Where a robot's elbow turns, a 5 mm gap runs round the joint between the output flange and the housing, and it must be closed against dust and splashes. With the flange's shoulder as datum, a slit PTFE ring of Ø113 outside stands on it up to 4.7 mm and turns with it; the housing's flat end lies at 5 mm, from Ø111 to Ø116. The closure turns with the flange, at up to 180°/s against the housing. Fitters must be able to move it aside by hand, because a spanner goes in through the same gap. Grease is allowed. Yearly need: 2,000.

One piece can both cover the gap and wipe the housing if it is elastic, so this is an endless band compression moulded in nitrile rubber.

Its bore is Ø112.4, which stretches 0.6 mm over the PTFE ring. That holds it in place and still lets a fitter roll it off without tools. It is too light a grip to turn the band: 0.53% of stretch in rubber of about 5 MPa, on a section of 2 × 4.7 mm, is a tension of 0.25 N, or 1.6 N of grip all round. What turns it is its foot, which the lip presses onto the flange's shoulder: dry rubber holds there better than the greased lip does on the housing. So only the lip is greased, and the foot and the shoulder stay dry.

The body is 2 mm thick and 4.7 mm high, so it stays 0.3 mm clear of the housing. Only a lip goes on to 5.5 mm, narrowing from the body's 2 mm to 0.5 mm at its edge. That is 0.5 mm into the housing's end face, so the lip, too stubby to bend, is squeezed and keeps touching as the joint turns. Once stretched, it runs at a radius of about 57.7 mm, at the outer edge of the flat face, at 3.14 × 0.0577 = 0.18 m/s. With grease that is slow enough for a rubber lip.

The squeeze costs some drag. Height over mean width is 0.8 / 1.25 for the lip and 4.7 / 2 for the body, 3.0 together, so 0.5 mm takes up to 0.5 × 5 / 3.0 = 0.83 N/mm, or 300 N round the whole lip. At a greased friction of about 0.2 that is 300 × 0.2 × 0.0577 = 3.5 Nm at most, 3% of the 124 Nm for which the joint is rated.

The model, in build123d:

```python
"""Medium flat ring."""

from collections import namedtuple
from functools import cache
from build123d import *

RATIO, EFFICIENCY = 101, 0.75  # 200 teeth in 202, flexspline fixed
PRESS = 0.02
SLIP = 0.04
LEAD_IN = 0.5
Screws = namedtuple("Screws", "count circle d length")
Bearing = namedtuple("Bearing", "bore outside width land")
Seal = namedtuple("Seal", "bore outside width")
ORing = namedtuple("ORing", "bore cord")
Face = namedtuple("Face", "screws pilot ring dowel twist")  # a bolted face between two modules; ring: its thickness; twist: degrees along a keyhole
Plug = namedtuple("Plug", "ways pitch depth height")
Circlip = namedtuple("Circlip", "thick groove width")  # DIN 471
DiscSpring = namedtuple("DiscSpring", "outside bore thick free fitted")  # DIN 2093, series C
BEND_FACE = Face(Screws(10, 99, 4, 12), pilot=88, ring=7, dowel=4, twist=9)
ELBOW_FACE = BEND_FACE._replace(screws=Screws(16, 99, 4, 12))
FLANGE_EDGE, SKIRT = 3.5, 8.5  # bright edge of the output flange; lower edge of the housing
SLIDE_RING, FLAT_RING = 1.5, 1.7
RING_GAP = 0.3
RING_GRIP = 0.3
RING_LIP = 0.5
SPLINE_PILOT = 1.5
AIR_GAP = 0.5
PLATE_SPIGOT = 2
PLATE_TOP = 11
PLATE_LIP = 1.5
PRELOAD_ROOM = 1
RETAINER_OUT = 3.5
BOARD_ROOM = 2  # between the board's edge and the housing's wall
CROWN = 55
SET_SCREW = 4
PIN_NECK_D = 2.5


class Size:
    """One size of joint. Its z runs from the output face to the cap, its x toward the side port."""

    def __init__(self, name, **sizes):
        self.name = name
        self.__dict__.update(sizes)
        self.crown = self.sleeve_top + CROWN
        self.gear_r = self.radius - self.wall
        self.race_bottom = self.boss + self.spline_width
        self.brim_bottom = self.race_bottom + self.race_width
        self.seat = self.brim_bottom + self.brim
        self.floor = self.seat + self.bulkhead
        self.flange_top = self.boss + SPLINE_PILOT
        self.wave_bottom = self.flange_top + 0.5 + self.clip.thick
        self.wave_top = self.wave_bottom + self.wave_width
        self.stack_top = self.sleeve_top - PLATE_SPIGOT - 1 - self.end_turn
        self.stack_bottom = self.stack_top - self.stack
        self.front_bearing = self.stack_bottom - AIR_GAP - self.bearing.width
        self.spring_floor = self.front_bearing - PRELOAD_ROOM
        self.retainer_top = PLATE_TOP - PLATE_LIP - self.bearing.width
        self.rear_bearing = self.sleeve_top + self.retainer_top
        self.retainer_screws = Screws(3, self.bearing.outside + 2 * RETAINER_OUT, 2.5, 6)
        self.sleeve_r = self.stator_d / 2 + self.sleeve_wall
        self.winding_r = self.stator_d / 2 - 2.5
        self.disc_r = self.pin_r - 8
        self.brake_d = int(self.brake_spring.bore)  # the seat that guides the disc springs, with the play of DIN 2093
        self.brake_r = (self.brake_d - SLIP / 2) / 2
        self.hub_r = self.shaft_d / 2 + SET_SCREW
        self.star_r = self.pin_r - PIN_NECK_D / 2 - 0.5
        self.heat_boss = (self.star_r + 1.25, self.plug_r - 2.5)
        self.tube_d = self.tip_bearing.bore
        self.tip_seat = self.tip_bearing.outside - self.tip_press
        self.board_r = self.gear_r - BOARD_ROOM
        self.rated = int(self.motor_nm * RATIO * EFFICIENCY)  # the gear bears 281, 140 or 64 Nm on average
        self.post_angles = [(k + 0.5) * 360 / self.posts for k in range(self.posts)]
        self.power_plug, self.motor_plug = (Plug(ways, self.plug_pitch, 7, 14) for ways in (2, 3))
        self.tube_plug = self.power_plug._replace(pitch=self.tube_pitch)


ANGLES = dict(motor=35, tube_power=92, optical=140, solenoid=215, absolute=255, tube_bus=279, port_bus=315, port_power=332)  # on the board
TIE_ANGLES = (92, 293)  # of the power pair and the bus pair on the cover plate, clear of the encoder heads
MEDIUM = Size(
    "Medium", radius=58, axis=68, port=68, edge_far=28, edge_mid=40, edge_near=62.5, cap_round=8, posts=3, post_r=48.5, recess_d=9.5, ridges=False,
    wall=3, web=44, output_face=BEND_FACE, port_face=ELBOW_FACE, sleeve_top=89, sleeve_wall=4, bulkhead=6,
    gear=25, pitch_d=63, boss=10, spline_d=85, spline_width=13, race_d=89, race_width=18, brim=3, wave_width=11,
    inner_screws=Screws(16, 77, 4, 35), outer_screws=Screws(12, 102, 4, 16), key=4, key_length=8,
    spline_ring=ORing(68, 1), brim_ring=ORing(92, 1), motor_seal=Seal(22, 30, 4), output_seal=Seal(20, 28, 4),
    clip=Circlip(1.2, 19, 2.6), washer_d=28, brake_spring=DiscSpring(40, 20.4, 1, 2.3, 1.95),  # slips at 1.9 Nm
    stator_d=80, stator_bore=48, stack=22, end_turn=6, rotor_seat=28, shaft_d=20, shaft_bore=14, pin_r=29, pad=(7, 26),
    bearing=Bearing(25, 37, 7, 28.8), bearing_name="6805", preload_free=1.9, tip_bearing=Bearing(12, 18, 4, 14.6), tip_name="F6701", tip_press=PRESS,
    plug_r=41, plug_pitch=5.7, tube_pitch=3.96, lane=49, power_wire=2.6, tube_wire=1.8, motor_wire=2.4, angles=ANGLES, tie_angles=TIE_ANGLES,
    peak=150, speed=180, motor_nm=1.65, amps=15)


def chamfered(corners):
    """The corners (radius, z) of a half section; a third number chamfers that corner."""
    points = []
    for before, corner, after in zip(corners[-1:] + corners, corners, corners[1:] + corners[:1]):
        here = Vector(*corner[:2])
        points += [here + (Vector(*other[:2]) - here).normalized() * corner[2] for other in (before, after)] if len(corner) > 2 else [here]
    return [(round(p.X, 4), round(p.Y, 4)) for p in points]


def half_section(corners, rounds=()):
    """The sketch to revolve about z. rounds: (corner, radius) pairs."""
    with BuildSketch(Plane.XZ) as section:
        with BuildLine():
            Polyline(*chamfered(corners), close=True)
        make_face()
        for corner, radius in rounds:
            fillet(section.vertices().sort_by_distance(corner)[0], radius)
    return section.sketch


def flat_ring_corners(s):
    bore_r, outer_r, gap = s.radius - SLIDE_RING - RING_GRIP, s.radius - SLIDE_RING + FLAT_RING, SKIRT - FLANGE_EDGE
    return [(bore_r, 0), (outer_r, 0), (outer_r, gap - RING_GAP), (outer_r - 0.5, gap + RING_LIP), (outer_r - 1, gap + RING_LIP), (bore_r, gap - RING_GAP)]


@cache
def flat_ring(s):
    """The black band, drawn free: it is stretched over the slide ring, and its greased lip wipes the housing."""
    corners = flat_ring_corners(s)
    with BuildPart() as part:
        revolve(half_section(corners, [(corners[1], LEAD_IN)]), Axis.Z)
    return part.part


result = flat_ring(MEDIUM)
```
